Design the piece that holds a wide-angle lens over the image sensor of a tiny flying camera. Measure from the board's front face, on the lens axis.

- Lens: M8 x 0.5, with 8 mm of thread. In focus its back is 3.4 mm above the board, and it must be adjustable both ways.
- Board: 0.8 mm thick. It has two 0.9 mm holes at (5.5, 5.5) and (-5.5, -5.5), and two 1.3 mm holes at (-4.4, 4.4) and (4.4, -4.4) for 1 x 3 mm tapping screws from behind.
- The sensor and its surroundings need a closed, dark space.
- The lens must stay centred on the sensor.
- A nose crash may push on the lens with 12 N.
- 60 °C in storage; 10,000 a year.

At 10,000 a year a small injection mould pays. Black ABS keeps light out, stands 60 °C and takes tapping screws. The bore is cored, then drilled and tapped, because a moulded thread would need an unscrewing core.

The base is a box 12.2 mm square with 1 mm walls, and its outside tapers by 3 degrees so that it leaves the mould. Two 0.8 mm pegs enter the board's 0.9 mm holes and centre the lens to within 0.05 mm. The screws bite in 0.8 mm pilot holes, 2.7 mm deep, in bosses at the other two corners. They reach in by 2.2 mm.

A twelve-sided barrel, 9.8 mm across flats, rises to 6.8 mm and leaves at least 0.8 mm of wall round the thread. The thread starts at 2.2 mm, so in focus the lens can move 1.2 mm inwards before its back leaves it. About 3 mm of thread is engaged, and 12 N on the lens hardly loads it.

The model, in build123d:

```python
"""Lens holder."""

import math
from build123d import *

ON_BASE = (Align.CENTER, Align.CENTER, Align.MIN)
HOLDER_W, HOLDER_H, HOLDER_WALL, HOLDER_DRAFT, HOLDER_R = 12.2, 3.2, 1.0, 3, 0.3
BARREL_AF, BARREL_H, BARREL_FACETS = 9.8, 6.8, 12
LENS_THREAD = 8
HOLDER_SCREWS = [(-4.4, 4.4), (4.4, -4.4)]
PEG_D = 0.8
PEG_L = 0.7
HOLDER_PEGS = [(5.5, 5.5), (-5.5, -5.5)]
HOLDER_BOSS_D = 2.6
HOLDER_PILOT = 0.8
HOLDER_PILOT_L = 2.7


def holder_pegs():
    with BuildPart() as pegs:
        with Locations(*HOLDER_PEGS):
            Cylinder(PEG_D / 2, PEG_L, align=(Align.CENTER, Align.CENTER, Align.MAX))
        chamfer(pegs.edges().group_by(Axis.Z)[0], PEG_D / 4)
    return pegs.part


def holder_outside():
    with BuildPart() as body:
        with BuildSketch():
            RectangleRounded(HOLDER_W, HOLDER_W, 0.6)
        extrude(amount=HOLDER_H, taper=HOLDER_DRAFT)
        with BuildSketch(Plane.XY.offset(HOLDER_H)):
            RegularPolygon(BARREL_AF / 2, BARREL_FACETS, major_radius=False)
        extrude(amount=BARREL_H - HOLDER_H, taper=1)
        fillet(body.faces().filter_by(Axis.Z).sort_by(Axis.Z)[1].inner_wires()[0].edges(), HOLDER_R)
    return body.part


def holder_inside():
    """The room for the sensor, and the screws' pilot holes."""
    with BuildPart() as room:
        with BuildSketch() as outline:
            Rectangle(HOLDER_W - 2 * HOLDER_WALL, HOLDER_W - 2 * HOLDER_WALL)
            for x, y in HOLDER_SCREWS:
                with Locations((x + math.copysign(HOLDER_BOSS_D / 2, x), y + math.copysign(HOLDER_BOSS_D / 2, y))):
                    RectangleRounded(2 * HOLDER_BOSS_D, 2 * HOLDER_BOSS_D, HOLDER_BOSS_D / 2, mode=Mode.SUBTRACT)
            fillet([v for v in outline.vertices() if max(abs(v.X), abs(v.Y)) > HOLDER_W / 2 - HOLDER_WALL - 0.01], 2 * HOLDER_R)
        extrude(amount=HOLDER_H - HOLDER_WALL, taper=HOLDER_DRAFT)
        fillet(room.faces().sort_by(Axis.Z)[-1].edges(), HOLDER_R)
        with Locations(*HOLDER_SCREWS):
            Cylinder(HOLDER_PILOT / 2, HOLDER_PILOT_L, align=ON_BASE)
        fillet(room.edges().group_by(Axis.Z)[-1], HOLDER_R)
    return room.part


with BuildPart() as holder:
    add(holder_outside())
    add(holder_inside(), mode=Mode.SUBTRACT)
    add(holder_pegs())
    Cylinder(LENS_THREAD / 2, BARREL_H, align=ON_BASE, mode=Mode.SUBTRACT)

result = holder.part
```
